The gearbox of our track drive must shift sideways under the carriage, so that its pinion can be set against a fixed rack and later drawn clear. Design the piece that carries the gearbox.

Datum: the gearbox axis and the carriage's underside; x points to the rack. The gearbox drops through a window in the carriage plate. Its flange rests level with the underside, with a 130 mm spigot below it and four 11 mm holes on a 165 mm circle, at 45° to x. The pinion's hub begins 30 mm down. The carriage plate is 38 mm thick and has slots for M12 screws at x = −25 and 45, y = ±97, with 2 mm of travel toward the rack and 20 away. A side bar stands 73.7 mm from the axis, toward the rack.

A push screw bears on the far edge, 13 mm down. A sheet guard for the pinion hangs from below.

Peak force at the teeth, in an end crash, is 11 kN along the rack, 96 mm below the carriage. One per track, 100 a year.

This piece must hold the gearbox square and still slide, so a flat plate pulled up against the carriage does both. It is S235, 170 × 230 × 20 mm, which leaves 10 mm above the pinion's hub.

The 130 mm bore is milled to H7 and centres the gearbox; a 1 mm lead helps the spigot in. Four M10 threads on the 165 mm circle take its screws. Four M12 threads meet the carriage's slots, so the plate is clamped and released from above.

The teeth tip the plate with 11 kN × 96 mm = 1,056 N m. Over screw rows 194 mm apart that is about 2.7 kN for each M12. The teeth's sideways and axial forces raise it to about 8 kN, still small beside its preload.

Toward the rack the plate ends 70 mm from the axis: 3.7 mm from the side bar, enough for the 2 mm of travel. The far edge, at 100 mm, gives the push screw its flat, and two M6 threads near it hold the guard. The plate is blackened, since paint would creep under the clamped face.

The model, in FreeCAD:

```python
"""Drive plate."""

import math
import FreeCAD as App
import Part
from FreeCAD import Vector


def ring(diameter, count, start=0):
    """Points evenly spaced on a pitch circle."""
    angles = [math.radians(start + 360 * k / count) for k in range(count)]
    return [(diameter / 2 * math.cos(a), diameter / 2 * math.sin(a)) for a in angles]


LEAD_IN = 1
SPIGOT_D = 130
GEARBOX_HOLES = ring(165, 4, 45)
DRIVE_IN, DRIVE_OUT, DRIVE_L, DRIVE_T, DRIVE_R = -100, 70, 230, 20, 8
DRIVE_SCREWS = [(x, y) for x in (-25, 45) for y in (-97, 97)]
HOOD_HOLES = [(-88, -45), (-88, 45)]


def on_top(z, points):
    """Places for holes that go down from the level z."""
    return [Vector(x, y, z) for x, y in points]


part = Part.makeBox(DRIVE_OUT - DRIVE_IN, DRIVE_L, DRIVE_T, Vector(DRIVE_IN, -DRIVE_L / 2, -DRIVE_T))
corners = [e for e in part.Edges if e.BoundBox.ZLength > DRIVE_T / 2]
part = part.makeFillet(DRIVE_R, corners)

down = Vector(0, 0, -1)
part = part.cut(Part.makeCylinder(SPIGOT_D / 2, DRIVE_T, Vector(0, 0, 0), down))  # H7, for the gearbox's spigot
part = part.cut(Part.makeCone(SPIGOT_D / 2 + LEAD_IN, SPIGOT_D / 2, LEAD_IN, Vector(0, 0, 0), down))
for points, d in ((DRIVE_SCREWS, 12), (GEARBOX_HOLES, 10), (HOOD_HOLES, 6)):
    part = part.cut([Part.makeCylinder(d / 2, DRIVE_T, p, down) for p in on_top(0, points)])

result = part
Part.show(result)
```
